A rocking latch holds the battery of a portable instrument. This piece keeps the latch in its bearings and backs its spring. Positions are from the middle of the pivot axis: x inward, y along the axis, z up.

- Pivot pins, 3 mm across, lie at y = ±6.7 to ±9.7 in slots 3.3 mm wide and open at the top. They must not lift out.
- The latch's back is flat, at z = 6.3. A coil spring, 5 mm outside and 4 mm inside, stands on it at x = 15 and needs 6.4 mm of length with the latch shut.
- The latch must stop after swinging up 7.5°, also when a hard thumb press puts 30 N on the stop.
- Two bosses end at z = 12.7, at x = 8.6 and y = ±11, cored for 2.2 mm thread-forming screws.
- A wall stands at x = −2.9 and a circuit board begins at x = 20.6.
- 2,000 a year.

Three jobs meet here: holding two pins down, seating a spring and stopping the latch. One PC-ABS moulding does all three, parted under its plate so that everything below draws one way.

The plate is 21 × 28 × 1.8 mm and lies on the two bosses. Two posts, 3 × 2.4 mm, reach down into the bearing slots and end 0.1 mm above the pins, so the latch turns freely but cannot rise.

A 2.6 mm spigot centres the spring. It is 4.2 mm long, which puts its tip at z = 8.5. The latch's back meets the edge of that tip at 7.5°, so the spigot is also the stop.

With 30 N on that edge, 7.6 mm from the line of the screws, the plate sees 228 N·mm. Across the screw holes its section modulus is 12.5 mm³, which gives 18 MPa.

The part in CadQuery (millimetres):

```python
"""Latch cap.

The origin lies over the middle of the pivot axis, at the underside of the plate: z = 0 here is z = 12.7 in the brief.
The constants in capitals are places in the whole instrument, except LATCH_SPRING_X, which is measured from the pivot axis.
"""

import cadquery as cq

LATCH = (-53.6, 28, 34.3)
LATCH_SPRING_X = 15
CAP_Z = 47
CAP_SCREWS = [(-45, LATCH[1] + s * 11) for s in (1, -1)]

drop = CAP_Z - LATCH[2]

plate = cq.Sketch().push([(8.5, 0)]).rect(21, 28).reset().vertices().fillet(2)
leg_outlines = (
    cq.Sketch()
    .push([(0, s * 8.5) for s in (1, -1)])
    .rect(3, 2.4)
    .reset()
    .vertices()
    .fillet(0.5)
)
legs = cq.Workplane("XY").placeSketch(leg_outlines).extrude(1.6 - drop, taper=0.5)

cap = (
    cq.Workplane("XY")
    .placeSketch(plate)
    .extrude(1.8, taper=1)
    .union(legs)
    .pushPoints([(LATCH_SPRING_X, 0)])
    .circle(2.6 / 2)
    .extrude(8.5 - drop, taper=1)
    .pushPoints([(x - LATCH[0], y - LATCH[1]) for x, y in CAP_SCREWS])
    .circle(1.2)
    .cutThruAll()
)

result = cap
```
